A massage head ends in a free-rolling phenolic ball, 50.8 mm across, 115 g. Your part surrounds the ball at its equator and keeps it in the head. Zero is the ball's centre, up is into the head. The metal nose has a 54 mm bore whose floor is at -5 mm; below it a lip of 50.3 mm bore runs to -6 mm. A separate seat comes down to +11 mm, 53.9 mm across, and takes the 150 N with which the ball presses on the patient. What remains for this part is the sideways drag of cloth under the rolling ball, and the ball's weight when the head lifts. The ball must never touch metal or jam, and it has to run without grease. 200 a year.

Dry running on a polished ball at low load points to PTFE, turned from bar.

The ring fills the space it is given: 53.9 mm outside and 16 mm long, from the nose's floor to the seat, so it needs no fixing of its own. The bore is 51.2 mm, 0.2 mm clear of the ball on each side.

From 2.5 mm below the centre the bore narrows to 49.9 mm at the bottom edge. That is less than the ball, so the ball stays in, and it sinks only about a quarter of a millimetre before it rests there. It touches 4.8 mm below its centre, where its surface leans asin(4.8 / 25.4) = 11° from the axis. That is about twice the friction angle of PTFE, so the ball does not wedge. It stays clear of the metal lip.

The part in CadQuery (millimetres):

```python
"""Ball liner. Z runs up into the head; the ball's centre, the brief's zero, lies at BALL_Z = -199."""

import cadquery as cq

NOSE_END = -205
BALL_D = 50.8
BALL_Z = -199
SEAT_END = -188

SEAT_BORE = 54
NOSE_LIP = 1


def liner_profile():
    """The ball touches only PTFE, and cannot wedge: where it rests on the bottom edge, its surface leans 11 degrees from the axis, twice the friction angle"""
    r, bore, low = SEAT_BORE / 2 - 0.05, BALL_D / 2 + 0.2, NOSE_END + NOSE_LIP
    return [
        (r - 0.3, low),
        (r, low + 0.3),
        (r, SEAT_END),
        (bore + 0.3, SEAT_END),
        (bore, SEAT_END - 0.3),
        (bore, BALL_Z - 2.5),
        (BALL_D / 2 - 0.45, low),
    ]


profile = liner_profile()

result = cq.Workplane("XZ").polyline(profile).close().revolve(360, (0, 0), (0, 1))
```
